The lid of a storage bed swings on two links and a gas strut at each side. Design the piece that holds their lower ends on the left wall.

Datum: the foot-most of three M8 threads in the wall. The others are 158 and 450 mm towards the head, at the same level.

- Long link: 65 along, 30 up. Short link: 515 along, 25 up. Both turn on rivets with 8 mm tails.
- Strut: 85 along, 30 up, on a stud with a 10 mm tail. The tail must end flush on the wall side, because the long link passes over it.
- The links run between the bracket and the wall; their washers seat 18 mm off it. The strut works on the room side, its line 35 mm off the wall.
- From 120 to 450 mm along, stay below 22 mm up, clear of the long link.

Shut, the strut pushes with 1560 N at 16 degrees above level, and the long link pulls back with about 1630 N. Open, the strut pushes down with 1200 N. Dry bedroom; 400 a year.

Two levels are needed: flat on the wall at the threads, and 18 mm off it at the pivots. One strip of 4 mm S355 does both, with 45 degree steps. It is cut by laser, bent on a brake with an 8 mm inside radius, and powder-coated. The holes are drilled after bending, in a jig, since errors in the bends would otherwise move the pivots.

The strip is 36 mm high, so its edge lies 18 mm above the datum and the long link clears it. Rounded lugs rise from it to the pivots. Long link and strut share a lug: shut, their forces nearly cancel inside it.

The strut acts 35 mm off the wall and twists the strip, so I fasten it on both sides of that lug, at 0 and 158 mm. The wall holes are 9 mm, the rivet holes 8.2. The stud's hole is 10.2 mm, countersunk to 13 on the wall side so that the tail can be set flush.

The model, in OpenSCAD:

```openscad
/*
Left bracket.

x = 0 is the face that lies on the wall, and +x points into the room, +y to the head, +z up.
The brief's datum, the foot-most thread, is at y = 160, z = 125.
*/

$fn = 96;

HEIGHT = 240;
SHORT_LOW = [675, 150];
LONG_LOW = [225, 155];
STRUT_LOW = [245, 155];
PLATE = 4;
BEND_R = 8;
BLEND_R = 6;
STRUT_BLEND_R = 10;
STRIP_W = 36;
STRIP_Z = 125;
WALL_BOLT_Y = [160, 610];
STRIP_TOP = STRIP_Z + STRIP_W / 2;
STAY_HOLE = [318, STRIP_Z];  // a black screw holds the strip down behind the strut's lug
BOLT_HOLES = [for (y = WALL_BOLT_Y) [y, STRIP_Z]];
WALL_HOLES = concat(BOLT_HOLES, [STAY_HOLE]);
STEP = 18;
STEP_Y = [178, 282, 628];  // steps of 45 degrees make room for the links behind the lugs
BOLT_CLEAR = 9;
HOLE_PLAY = 0.2;
RIVET_D = 8;
STUD_TAIL = 10;
STUD_SINK = 13;
eps = 0.01;

start = WALL_BOLT_Y[0] - STRIP_W;
end = SHORT_LOW[0] + STRIP_W;
mitre = PLATE / 2 * tan(45 / 2);
back = [
    [0, start],
    for (i = [0 : len(STEP_Y) - 1])
        let (y = STEP_Y[i], out = i % 2 == 0, m = out ? mitre : -mitre)
            each [[out ? 0 : STEP, y + m], [out ? STEP : 0, y + STEP + m]],
    [STEP, end]
];

// Points of an arc about c, from angle a to angle b.
function arc(c, r, a, b) =
    let (n = ceil(abs(b - a) * $fn / 360))
    [for (i = [0 : n]) let (t = a + (b - a) * i / n) c + r * [cos(t), sin(t)]];

// Side view of the wall bracket.
module bracket_face() {
    r = STRIP_W / 2;
    foot = WALL_BOLT_Y[0];
    short_y = SHORT_LOW[0];
    long_y = LONG_LOW[0];
    strut_y = STRUT_LOW[0];
    polygon(concat(
        arc([short_y, STRIP_Z], r, -90, 0),
        arc(SHORT_LOW, r, 0, 180),
        arc([short_y - r - BLEND_R, STRIP_TOP + BLEND_R], BLEND_R, 0, -90),
        // the widest blend is under the strut
        arc([strut_y + r + STRUT_BLEND_R, STRIP_TOP + STRUT_BLEND_R], STRUT_BLEND_R, -90, -180),
        arc(STRUT_LOW, r, 0, 90),
        arc(LONG_LOW, r, 90, 180),
        arc([long_y - r - BLEND_R, STRIP_TOP + BLEND_R], BLEND_R, 0, -90),
        arc([foot, STRIP_Z], r, 90, 270)
    ));
}

// Plan of the space behind the strip, with rounded bends.
module behind() {
    offset(r = BEND_R) offset(delta = -BEND_R)
        offset(r = -BEND_R - PLATE) offset(delta = BEND_R + PLATE)
            polygon(concat([[-2 * STEP, start]], back, [[-2 * STEP, end]]));
}

// The bent sheet, cut to the side view.
module blank() {
    intersection() {
        linear_extrude(HEIGHT)
            difference() {
                offset(delta = PLATE) behind();
                behind();
            }
        translate([-STEP, 0, 0])
            rotate([90, 0, 90])
                linear_extrude(3 * STEP)
                    bracket_face();
    }
}

// Drill along x at p = [y, z].
module drill(p, d) {
    translate([-eps, p[0], p[1]])
        rotate([0, 90, 0])
            cylinder(h = STEP + PLATE + 2 * eps, d = d);
}

module strip() {
    difference() {
        blank();
        for (p = WALL_HOLES)
            drill(p, BOLT_CLEAR);
        for (p = [LONG_LOW, SHORT_LOW])
            drill(p, RIVET_D + HOLE_PLAY);

        // countersunk from the wall side
        drill(STRUT_LOW, STUD_TAIL + HOLE_PLAY);
        translate([STEP - eps, STRUT_LOW[0], STRUT_LOW[1]])
            rotate([0, 90, 0])
                cylinder(h = STUD_SINK / 2 + eps, r1 = STUD_SINK / 2 + eps, r2 = 0);
    }
}

strip();
```
